Inside a reducer's thin steel cup, something has to spread the load of eight M5 screws over the cup's floor and centre the cup on the output flange. That is this part; 3,000 a year.

Set z = 0 on the cup's inner floor, with z towards the output. The cup's boss is 4.3 thick with a 15 H6 bore; a 0.2 shim follows, and the flange's 15 H6 bore starts at z = 4.5. A customer's pilot may reach z = 10 from the far end.

The screws are M5 x 16 on a 26.5 circle, with 8.5 heads, 9 kN each. They need 8 mm of thread in the flange. Beyond 38 diameter the floor flexes and must stay free. Four 3 mm pins on a 21 circle, midway between screws, must stop on this part. A motor screw is tightened through the centre with a 10 mm tool.

Sleeve and clamping face must be square to each other, so both are turned in one chucking from C45 bar. The screw holes are drilled afterwards.

The disc is 37 across. It supports the full width of the screw heads, which reach 35, and stays inside the 38 where the floor begins to flex. At 3 thick it leaves 16 - 3 - 4.5 = 8.5 mm of screw in the flange.

The sleeve is 14.99 across and 8.5 long. It passes through cup and shim and enters the flange by 4 mm, clear of the customer's pilot. An 11 bore admits the 10 mm tool and leaves a wall of 2.

Besides the bore, only the eight 5.5 screw holes pierce the disc. The face stays solid between them, so the pins stop against it.

The model, in OpenSCAD:

```openscad
// Clamp ring. The cup's inner floor, z = 0 in the brief, is at z = 10.5 here; z points to the output in both.

$fn = 96;
eps = 0.01;

PILOT_PLAY = 0.01;  // off each spigot that pilots in a bore
OUTPUT_BORE = 15;  // H6, centres the driven link
BOSS_PCD = 26.5;
BOSS_SCREW_N = 8;
BOSS_SCREW_HOLE = 5.5;  // M5 clearance
FLOOR_Z = 10.5;
CLAMP_D = 37;
CLAMP_T = 3;
SLEEVE_D = OUTPUT_BORE - PILOT_PLAY;  // centres the cup on the flange; the motor shaft's end screw is reached through it
SLEEVE_BORE = 11;
SLEEVE_Z = 19;

SLEEVE_CHAMFER = 0.5;
EDGE_CHAMFER = 0.3;
ROOT_R = 0.5;
RIM_R = 0.6;

// Points of an arc about c, from angle a to angle b.
function arc(c, r, a, b, steps = 12) =
    [for (i = [0:steps]) let (t = a + (b - a) * i / steps) c + r * [cos(t), sin(t)]];

// The half section of the turned piece: x is the radius, y is the height.
module section() {
    sleeve_r = SLEEVE_D / 2;
    bore_r = SLEEVE_BORE / 2;
    clamp_r = CLAMP_D / 2;
    bottom = FLOOR_Z - CLAMP_T;

    polygon(concat(
        [[sleeve_r - SLEEVE_CHAMFER, SLEEVE_Z], [sleeve_r, SLEEVE_Z - SLEEVE_CHAMFER]],
        arc([sleeve_r + ROOT_R, FLOOR_Z + ROOT_R], ROOT_R, 180, 270),
        arc([clamp_r - RIM_R, FLOOR_Z - RIM_R], RIM_R, 90, 0),
        [[clamp_r, bottom + EDGE_CHAMFER], [clamp_r - EDGE_CHAMFER, bottom]],
        [[bore_r + EDGE_CHAMFER, bottom], [bore_r, bottom + EDGE_CHAMFER]],
        [[bore_r, SLEEVE_Z - EDGE_CHAMFER], [bore_r + EDGE_CHAMFER, SLEEVE_Z]]
    ));
}

difference() {
    rotate_extrude() section();

    for (i = [0:BOSS_SCREW_N - 1])
        rotate([0, 0, i * 360 / BOSS_SCREW_N])
            translate([BOSS_PCD / 2, 0, FLOOR_Z - CLAMP_T - eps])
                cylinder(d = BOSS_SCREW_HOLE, h = CLAMP_T + 2 * eps);
}
```
